Behind a small robot servo, a cover must enclose motor and circuit board, and give an idler disc its pivot and a bracket its seat. From the output axis and the seam of the 24.72 × 45.22 mm case: the board's back lies 5.4 mm deep; two sockets, together 20.9 × 4.9 mm, centred 12.85 mm below the axis, end 11.3 mm deep and take plugs being pulled; an 18 mm motor 24.55 mm below ends 10.3 mm deep, its 10 mm cap 11.8 mm. The disc (20 mm across, 6 mm bore, M3 × 6 screw) turns on a seat 9.9 mm deep, the open-centred bracket sits 11.4 mm deep on M2 screws at ±10.25, −8.3 and −32.8, and only the pivot may pass 13.5 mm; case screws M2 stand at ±9.4, +7.1 and ±9.8, −29.4, dowels of 2 mm at ±10.6, −19.4. The board's status lamp, near 0, +8.4, must show at the top end. Yearly need: 5,000, in a black that does not flake.

A separate pivot would have only a thin floor to hold it, so the 6 mm stub is milled from the same block of 6061-T6, then anodised black. It stands 3.8 mm high. An M3 thread 6 mm deep would break through the 1.4 mm floor, so a 4.8 mm boss behind it closes the hole and still leaves 0.9 mm to the board. The hole, 6.8 mm deep, must end flat as drawn: a common 118° drill has a 0.75 mm point, which would pierce the 0.6 mm left there.

The motor's cap reaches deeper than the bracket face, so a 14 mm wide panel rises there to 13.4 mm and is hollowed to a 1 mm skin.

The socket window runs from wall to wall, which keeps its round cutter corners away from the sockets. Beside it two lands stand 0.1 mm behind the board and catch it when a plug is pulled.

The lower case screws lie close to the bracket holes and under the bracket, so their heads are countersunk just below its face.

CAD program (CadQuery, mm):

```python
"""Rear cover.

Z runs along the output axis toward the front of the case, and +Y toward its top end.
The seam lies at z = -4.5, and depths in the cover run from there toward -Z.
"""

import math
import cadquery as cq

LENGTH, WIDTH, DEPTH = 45.22, 24.72, 35
TOP = 10.11  # output axis to the top end
TOP_CORNER, LOW_CORNER, CORNER_R = 2.6, 1.5, 1.8
SEAT, LEDGE = 14.4, 15.9  # levels of horn seat and mounting ledge, alike in front and behind
FRONT_PANEL = 17.1
REAR_PANEL = FRONT_PANEL - DEPTH
REAR_SEAM = -4.5
LEDGE_Y, RELIEF_R = -5.7, 11.3  # the relief clears a 20 mm disc horn
PANEL_W, PANEL_R = 14, 0.7
EDGE, EDGE_STOP = 0.2, 1.5  # edge break; it ends short of each step, where the cutter has no room
NOTCH_W, NOTCH_DEEP = 2.1, 2.3
NOTCH_Y = 8.4  # centre of the notch's round end, beside the status lamp
STUB_D, STUB_LONG, STUB_R = 6, 3.8, 0.2
STUB_THREAD, STUB_DRILL = 6, 6.8  # blind, for the disc's M3x6 screw
MOUNT_X = 10.25
MOUNT_Y = -8.3
REAR_PITCH = 24.5
MOUNT_THREAD, MOUNT_DRILL = 4, 5.2
M2, M3 = 2, 3
PITCH = {M2: 0.4, M3: 0.5}
CLEAR = {M2: 2.2}
SCREW_X, TOP_SCREW_Y = 9.4, 7.1
REAR_SCREW_X, REAR_SCREW_Y = 9.8, -29.4  # countersunk, between the motor and the rear's lower mounting holes
COUNTERBORE, HEAD_SEAT = 4, 12.8
SUNK_CONE_D = {M2: 4.4}
SUNK_BELOW = 0.05
DOWEL_X = 10.6
DOWEL_Y = -19.4
DOWEL_SLIP, DOWEL_DEEP = 2.02, 3.4  # the covers' holes
BREAK = 0.1  # chamfer on teeth and small bores
LEAD_IN = 0.3
WALL, POCKET_R = 1, 1.6
HEAD_BOSS = 2.65
MOUNT_BOSS = 1.8
PIN_BOSS = 1.7
REAR_FLOOR, MOTOR_FLOOR = -13, -15
STUB_BOSS_D, STUB_FLOOR = 4.8, 0.6
LAND_R, LAND_GAP = 4, 0.1  # two lands of the rear cover, beside the sockets, take the pull of a plug
BOARD_LEVEL = -9.9
SOCKET_DEEP = 4.9
SOCKET_Y = -12.2
SOCKET_BACK = 1.8
SOCKET_PLAY = 0.35


def pair(x, y):
    return [(-x, y), (x, y)]


REAR_MOUNTS = pair(MOUNT_X, MOUNT_Y) + pair(MOUNT_X, MOUNT_Y - REAR_PITCH)
TOP_SCREWS = pair(SCREW_X, TOP_SCREW_Y)
LOW_REAR_SCREWS = pair(REAR_SCREW_X, REAR_SCREW_Y)
DOWELS = pair(DOWEL_X, DOWEL_Y)
LAND_LEVEL = BOARD_LEVEL - LAND_GAP
STUB_END = -SEAT - STUB_LONG
STUB_BOSS_TOP = STUB_END + STUB_DRILL + STUB_FLOOR
COUNTERSINK = {size: across + 2 * SUNK_BELOW for size, across in SUNK_CONE_D.items()}
SOCKET_MID_Y = SOCKET_Y + SOCKET_BACK - SOCKET_DEEP / 2
REAR_PANEL_Y = SOCKET_MID_Y - SOCKET_DEEP / 2 - SOCKET_PLAY - WALL


def block(y, width, length):
    """A rectangle centred on (0, y)."""
    return cq.Sketch().push([(0, y)]).rect(width, length).reset()


def outline():
    return (
        block(TOP - LENGTH / 2, WIDTH, LENGTH)
        .vertices(">Y").chamfer(TOP_CORNER).reset()
        .vertices("<Y").chamfer(LOW_CORNER).reset()
        .vertices().fillet(CORNER_R).reset()
    )


def below(y, width=2 * WIDTH):
    return block(y - LENGTH / 2, width, LENGTH)


def ledge_plan():
    return outline().face(below(LEDGE_Y), mode="i").circle(RELIEF_R, mode="s")


def panel_plan():
    """It ends at the sockets."""
    low = TOP - LENGTH
    return block((REAR_PANEL_Y + low) / 2, PANEL_W, REAR_PANEL_Y - low).vertices().fillet(PANEL_R).reset()


def pocket(bosses, keep=None):
    """The room inside the wall that a cutter reaches between bosses [(points, radius)]; keep bounds its centre."""
    reach = block(TOP - LENGTH / 2, WIDTH - 2 * (WALL + POCKET_R), LENGTH - 2 * (WALL + POCKET_R))
    for points, radius in bosses:
        reach = reach.push(points).circle(radius + POCKET_R, mode="s").reset()
    if keep is not None:
        reach = reach.face(keep, mode="i")
    return cq.Sketch().face(reach.wires().val().offset2D(POCKET_R)[0])


REAR_BOSSES = [(TOP_SCREWS, HEAD_BOSS), (LOW_REAR_SCREWS + REAR_MOUNTS, MOUNT_BOSS), (DOWELS, PIN_BOSS)]
LANDS = [(pair(MOUNT_X, MOUNT_Y), LAND_R)]


def rear_room():
    return pocket(REAR_BOSSES)


def rear_seat_room():
    """Behind the board, between the two lands."""
    return pocket(REAR_BOSSES + LANDS)


def rear_ledge_room():
    return pocket(REAR_BOSSES + LANDS, below(SOCKET_MID_Y))


def rear_panel_room():
    """It takes the motor's brush cap."""
    return pocket([], below(REAR_PANEL_Y - WALL - POCKET_R, PANEL_W - 2 * (WALL + POCKET_R)))


def socket_window():
    """From wall to wall, so that its round corners clear the sockets."""
    window = block(SOCKET_MID_Y, WIDTH - 2 * WALL, SOCKET_DEEP + 2 * SOCKET_PLAY)
    return window.vertices().fillet(POCKET_R).reset()


def cut(plan, start, end):
    """The room that a plan takes between two levels."""
    return cq.Workplane("XY", origin=(0, 0, start)).placeSketch(plan).extrude(end - start)


def tier(plan, start, end, plain=None):
    """One step of a cover with its outer edge broken, except within plain, where the next step is in the cutter's way."""
    whole = cut(plan, start, end)
    step = whole.faces("<Z").edges().chamfer(EDGE)
    if plain is not None:
        step = step.union(whole.intersect(cut(plain, start, end)))
    return step


def hole(places, d, start, end, thread=0, size=0, mouth=0):
    """Holes from one level to another, with a thread of that size and length, and a chamfer at the mouth."""
    way, first = math.copysign(1, end - start), (size or d) / 2
    points = [(0, 0), (first + mouth, 0)]
    if mouth:
        points.append((first, mouth))
    if thread:
        points += [(first, thread), (d / 2, thread)]
    points += [(d / 2, abs(end - start)), (0, abs(end - start))]
    room = (
        cq.Workplane("XZ")
        .polyline([(r, start + way * z) for r, z in points])
        .close()
        .revolve(360, (0, 0, 0), (0, 1, 0))
        .val()
    )
    return cq.Workplane("XY").pushPoints(places).eachpoint(lambda loc: room.moved(loc))


def tapped(places, size, start, way, thread, drilled, mouth=0):
    return hole(places, size - PITCH[size], start, start + way * drilled, thread, size, mouth)


SUNK_SEAT = (COUNTERSINK[M2] - COUNTERBORE) / 2 - LEDGE  # where the lower rear screws' countersinks begin

cover = (
    tier(outline(), REAR_SEAM, -SEAT, below(LEDGE_Y + EDGE_STOP))
    .union(tier(ledge_plan(), -SEAT, -LEDGE, below(0, PANEL_W + 2 * EDGE_STOP)))
    .union(tier(panel_plan(), -LEDGE, REAR_PANEL))
)
notch = (
    cq.Workplane("XY", origin=(0, TOP, -SEAT))
    .slot2D(2 * (TOP - NOTCH_Y) + NOTCH_W, NOTCH_W, 90)
    .extrude(NOTCH_DEEP)
)
cover = cover.cut(notch)

# Idler stub
cover = cover.union(cq.Workplane("XY", origin=(0, 0, -SEAT)).circle(STUB_D / 2).extrude(-STUB_LONG))
cover = cover.edges(cq.selectors.NearestToPointSelector((0, 0, -SEAT))).fillet(STUB_R)
cover = cover.faces("<Z").edges().chamfer(LEAD_IN)

# Room for the board, the motor and its brush cap; the stub's boss; the socket window
cover = (
    cover.cut(cut(rear_room(), REAR_SEAM, LAND_LEVEL))
    .cut(cut(rear_seat_room(), LAND_LEVEL, REAR_FLOOR))
    .cut(cut(rear_ledge_room(), REAR_FLOOR, MOTOR_FLOOR))
    .cut(cut(rear_panel_room(), MOTOR_FLOOR, REAR_PANEL + WALL))
)
stub_boss = cq.Workplane("XY", origin=(0, 0, REAR_FLOOR)).circle(STUB_BOSS_D / 2).extrude(STUB_BOSS_TOP - REAR_FLOOR)
cover = (
    cover.union(stub_boss)
    .cut(tapped([(0, 0)], M3, STUB_END, 1, STUB_THREAD, STUB_DRILL))
    .cut(cut(socket_window(), LAND_LEVEL, -LEDGE))
)

# Dowels, case screws and bracket holes
cover = (
    cover.cut(hole(DOWELS, DOWEL_SLIP, REAR_SEAM, REAR_SEAM - DOWEL_DEEP, mouth=LEAD_IN))
    .cut(hole(TOP_SCREWS, CLEAR[M2], REAR_SEAM, -HEAD_SEAT))
    .cut(hole(TOP_SCREWS, COUNTERBORE, -LEDGE, -HEAD_SEAT))
    .cut(hole(LOW_REAR_SCREWS, COUNTERBORE, -LEDGE, SUNK_SEAT))
    .cut(hole(LOW_REAR_SCREWS, CLEAR[M2], SUNK_SEAT, REAR_SEAM, mouth=(COUNTERBORE - CLEAR[M2]) / 2))
    .cut(tapped(REAR_MOUNTS, M2, -LEDGE, 1, MOUNT_THREAD, MOUNT_DRILL, BREAK))
)

result = cover
```
